Job: turn the drive axle of a small floor robot from a horizontal nylon bevel wheel above it, stepping the speed up by 1.5.

The two axes cross at right angles; measure along the axle from that point. The wheel has 24 straight teeth of module 0.7 at 20 degrees, and its front face lies 3.6 mm above the axle's centre. The wheel is fixed to the gearbox's output shaft; the axle sits in a turret that can tilt by 1 degree against it, and the mesh must stay free when it does. We share 0.24 mm of backlash equally between the two gears.

The steel axle has a 5 mm collar ending at 4.0 mm. From there to 8.8 mm it is 3.4 mm in diameter, with a straight knurl standing 0.2 mm over that diameter. The pinion goes on from the far end. A housing wall stands at 9.7 mm, and a trough of 6.8 mm radius runs underneath.

The axle sees 24 mN m running and 100 mN m stalled. Make it for 100,000 robots a year, one in each.

Stepping up by 1.5 from 24 teeth gives 16. The teeth run from 5.7 mm to the flat back at 9.5 mm, 0.2 mm short of the housing. They are 12.4 mm across at most, which leaves 0.6 mm in the trough.

At stall, 100 mN m at a mean radius of 4.7 mm puts 21 N on a tooth. Over about 3.2 mm of face that is roughly 35 MPa, around half of acetal's yield. Acetal also runs quietly on the nylon wheel. Each tooth is thinned by 0.12 mm, this gear's half of the backlash.

A plain nose, 5.8 mm across, reaches forward to the collar at 4.0 mm. It fixes the mesh without measuring and stays 0.6 mm under the wheel's front face. The bore is 3.35 mm, so the smooth seat grips lightly and the knurl bites in to carry the torque. Both its ends are chamfered.

The tooth gaps run out through the flat back, where the mould parts, so all the teeth form in one half.

The model, in CadQuery:

```python
"""Bevel pinion."""

import math
import cadquery as cq

LEAD_IN = 0.3
PRESS = 0.05
SEAT_D = 3.4
BEVEL_MODULE, BEVEL_WHEEL_TEETH, BEVEL_PINION_TEETH, BEVEL_BACKLASH = 0.7, 24, 16, 0.24  # the teeth stay free at the turret's full tilt
BEVEL_PINION_NOSE, BEVEL_PINION_FRONT, BEVEL_PINION_BACK = 4, 5.7, 9.5
PRESSURE_ANGLE = 20
THINNING = 0.04


def lean(height, degrees):
    return abs(height) * math.tan(math.radians(degrees))


def polar(r, degrees):
    return r * math.cos(math.radians(degrees)), r * math.sin(math.radians(degrees))


def turned(*corners):
    """A solid of revolution about Z, from its (r, z) corners."""
    return cq.Workplane("XZ").polyline(corners).close().revolve(360, (0, 0, 0), (0, 1, 0))


def post(d, root, tip, draft):
    """A drafted round post or core pin, d across at its tip."""
    return turned((0, root), (d / 2 + lean(tip - root, draft), root), (d / 2, tip), (0, tip))


def bore(d, mouth, end):
    """A hole with a lead-in at both ends."""
    step = math.copysign(LEAD_IN, end - mouth)
    return turned(
        (0, mouth),
        (d / 2 + LEAD_IN, mouth),
        (d / 2, mouth + step),
        (d / 2, end - step),
        (d / 2 + LEAD_IN, end),
        (0, end),
    )


def involute(degrees):
    return math.tan(math.radians(degrees)) - math.radians(degrees)


def half_tooth(r, module, teeth, shift):
    """Half the angle, in radians, that an involute tooth fills at radius r."""
    base = module * teeth / 2 * math.cos(math.radians(PRESSURE_ANGLE))
    thick = module * (math.pi / 2 + 2 * shift * math.tan(math.radians(PRESSURE_ANGLE))) - THINNING
    return thick / (module * teeth) + involute(PRESSURE_ANGLE) - involute(math.degrees(math.acos(min(base / r, 1))))


def bevel_cone(teeth, mate):
    """Pitch cone angle in radians, cone distance, and the slope r / z of the tips."""
    angle, length = math.atan2(teeth, mate), BEVEL_MODULE * math.hypot(teeth, mate) / 2
    return angle, length, math.tan(angle + math.atan(BEVEL_MODULE / length))


def bevel_gap(teeth, mate):
    """One tooth gap of a straight bevel gear whose apex is the origin: the involute of the back cone, run toward the apex."""
    angle, length, _ = bevel_cone(teeth, mate)
    virtual = teeth / math.cos(angle)
    pitch_r = BEVEL_MODULE * virtual / 2
    flanks = [[], []]
    for rise in (-1.25, -0.6, 0, 0.6, 1.3):
        r = pitch_r + rise * BEVEL_MODULE
        half = (math.pi / virtual - half_tooth(r, BEVEL_MODULE, virtual, 0) + (BEVEL_BACKLASH / 2 - THINNING) / 2 / r) / math.cos(angle)
        for flank, side in zip(flanks, (-1, 1)):
            flank.append(cq.Vector(*polar(r * math.cos(angle), side * math.degrees(half)), length * math.cos(angle) - (r - pitch_r) * math.sin(angle)))
    ends = []
    for share in (0.55, 1.3):
        left, right = ([p * share for p in flank] for flank in flanks)
        ends.append(
            cq.Wire.assembleEdges(
                [
                    cq.Edge.makeSpline(left),
                    cq.Edge.makeLine(left[-1], right[-1]),
                    cq.Edge.makeSpline(right[::-1]),
                    cq.Edge.makeLine(right[0], left[0]),
                ]
            )
        )
    return cq.Solid.makeLoft(ends, True)


angle, _, tips = bevel_cone(BEVEL_PINION_TEETH, BEVEL_WHEEL_TEETH)
outside = BEVEL_MODULE * (BEVEL_PINION_TEETH / 2 + math.cos(angle))
nose, front, back = BEVEL_PINION_NOSE, BEVEL_PINION_FRONT, BEVEL_PINION_BACK

gap = bevel_gap(BEVEL_PINION_TEETH, BEVEL_WHEEL_TEETH)
gaps = (
    cq.Workplane("XY")
    .polarArray(0, 180 / BEVEL_PINION_TEETH, 360, BEVEL_PINION_TEETH)
    .eachpoint(lambda loc: gap.moved(loc))
)

result = (
    turned((0, front), (front * tips, front), (outside, outside / tips), (outside, back), (0, back))
    .cut(gaps)
    .union(post(SEAT_D + 2.4, front, nose, 3))
    .cut(bore(SEAT_D - PRESS, nose, back))
)
```
